This part holds a steering-wheel fitting on its tapered shaft, limits a clutch screw and carries the thread of a brake screw. Datum: the fitting's inner shoulder; distances run forward.

- Shaft end: M16 x 1.5, from 0 to 14 mm, bored 8.5. It needs about 50 N·m, and thread lock against working loose.
- Shoulder: flat from Ø18 outward, cut by an 8 mm keyway.
- Clutch bush round the axis: a Ø24.6 lip from 2 to 6 mm, then a Ø29 bore. It turns and moves 8 mm forward, where its lip must be stopped. It needs a light drag, about 0.3 N·m, so that vibration doesn't turn it.
- Brake stud, from the front: M10 x 1.5, 18 mm of thread. Its Ø12 shoulder must be stopped at 36 mm; its end moves between 15 and 25.5 mm.
- Fitted from the front through Ø29 bores, by hand tools.
- Salt water. 300 a year.

Three jobs share one axis, so they are stacked along a 36 mm nut.

The first 14 mm are a Ø24 body, which passes the bush's lip. Then comes a Ø28.6 head, 8 long. Its rear face is at 14 mm, so the lip, which ends at 6, meets it after 8 mm. The head still goes through the Ø29 bores. A groove in it, 4 wide with a Ø24.2 root, takes a bought 24 x 3 O-ring. The bush squeezes the ring to 2.4 mm, by a fifth; the drag that gives is to be tested.

The rest is a 19 mm hexagon, which a socket reaches from the front. Its end at 36 mm stops the brake stud.

The M16 bore is 20 deep, longer than the shaft's end, so the stud can run into it. The front 16 mm are tapped M10.

Phosphor bronze keeps the brake stud's stainless thread from galling. At 50 N·m the pull is 50 / (0.2 x 0.016) = 15.6 kN, about 90 MPa on the shoulder. The nut is turned from bar and the hexagon milled.

CAD program (FreeCAD, mm):

```python
"""Wheel nut."""

import math

import FreeCAD as App
import Part
from FreeCAD import Vector

BASE_T = 8
TAPER_L = 40
SPINNER_STROKE = 8
HUB_L = 52
RING_T = 10
BUSH_L = 38
STOP_L = 4
NUT_D, NUT_L, NUT_AF, NUT_HEAD_D, NUT_HEAD_L = 24, 36, 19, 28.6, 8
NUT_THREAD_D = 16
NUT_BORE_L = 20
FRICTION_ROOT_D = 24.2
FRICTION_W = 4
STUD_D = 10
HUB_Z = BASE_T + RING_T
RETAINER_Z = HUB_Z + HUB_L
WASHER_Z = RETAINER_Z + RING_T
NUT_BODY_L = WASHER_Z - BUSH_L + STOP_L + SPINNER_STROKE - TAPER_L
FLANGE_T = (NUT_HEAD_L - FRICTION_W) / 2

hex_r = NUT_AF / 2 / math.cos(math.pi / 6)
points = [
    Vector(hex_r * math.cos(i * math.pi / 3), hex_r * math.sin(i * math.pi / 3), 0)
    for i in range(6)
]
hexagon = Part.Face(Part.makePolygon(points + [points[0]])).extrude(Vector(0, 0, NUT_L))

body = Part.makeCylinder(NUT_D / 2, NUT_BODY_L)
z = NUT_BODY_L
lower_flange = Part.makeCylinder(NUT_HEAD_D / 2, FLANGE_T, Vector(0, 0, z))
z += FLANGE_T
friction_root = Part.makeCylinder(FRICTION_ROOT_D / 2, FRICTION_W, Vector(0, 0, z))
z += FRICTION_W
upper_flange = Part.makeCylinder(NUT_HEAD_D / 2, FLANGE_T, Vector(0, 0, z))

stud_hole = Part.makeCylinder(STUD_D / 2, NUT_L + 2, Vector(0, 0, -1))
thread_bore = Part.makeCylinder(NUT_THREAD_D / 2, NUT_BORE_L)

result = (
    body.multiFuse([lower_flange, friction_root, upper_flange, hexagon])
    .cut(stud_hole)
    .cut(thread_bore)
    .removeSplitter()
)
Part.show(result)
```
